Three joints in a toy excavator's arm have no room for a push-on collar on one side. There a pin passes through a stack of plastic bars 20.6 mm thick and must be kept at both ends. Measured outward from the stack, the cramped side offers as little as 2.1 mm before the next part; the other side is open and takes a soft collar, 3.5 mm long with a 1.9 mm bore. The stack needs 0.2 mm of play at each end. Two outer bars turn on the pin in 2.1 mm holes, and a middle one grips it in a 1.95 mm hole. Each outer bar pulls with up to 18 N, the farther one 8 mm from the gripping bar's face. Pupils push it in by hand or with pliers. 60,000 a year.

The holes call for a 2 mm shank. The farther bar bends it with 18 N x 8 mm = 144 N mm, or about 183 MPa on a section modulus of 0.785 mm³, which needs steel.

A head solves the cramped side: 4 mm across and 0.8 mm high, it takes 1.0 mm of the 2.1 with its play. It covers the 2.1 mm hole by almost 1 mm all round, and its outer edge is rounded by 0.4 mm.

The shank is 24 mm long. After 20.6 mm of bars and 0.4 mm of play, 3 mm remains for the collar. The tip has a 0.3 mm chamfer that leads it into the tight hole.

Cold heading upsets the head from plain wire in a single blow, with no waste, which is the cheap way at 60,000 a year. C10C is a grade made for it. Plating keeps the pin bright in children's hands.

The model, in FreeCAD:

```python
"""Headed pin. The shank rises from z = 0, the head lies below."""

import FreeCAD as App
import Part
from FreeCAD import Vector

SHAFT_D = 2
LEAD_IN = 0.3
HEAD_PIN, PIN_HEAD_D, PIN_HEAD_H, PIN_HEAD_R = 24, 4, 0.8, 0.4  # where a collar has no room

head = Part.makeCylinder(PIN_HEAD_D / 2, PIN_HEAD_H, Vector(0, 0, -PIN_HEAD_H))
head_rim = [e for e in head.Edges
            if isinstance(e.Curve, Part.Circle) and abs(e.CenterOfMass.z + PIN_HEAD_H) < 1e-6]
head = head.makeFillet(PIN_HEAD_R, head_rim)

shank = Part.makeCylinder(SHAFT_D / 2, HEAD_PIN)
shank_rim = [e for e in shank.Edges
             if isinstance(e.Curve, Part.Circle) and abs(e.CenterOfMass.z - HEAD_PIN) < 1e-6]
shank = shank.makeChamfer(LEAD_IN, shank_rim)

rivet = head.fuse(shank).removeSplitter()

result = rivet
Part.show(result)
```
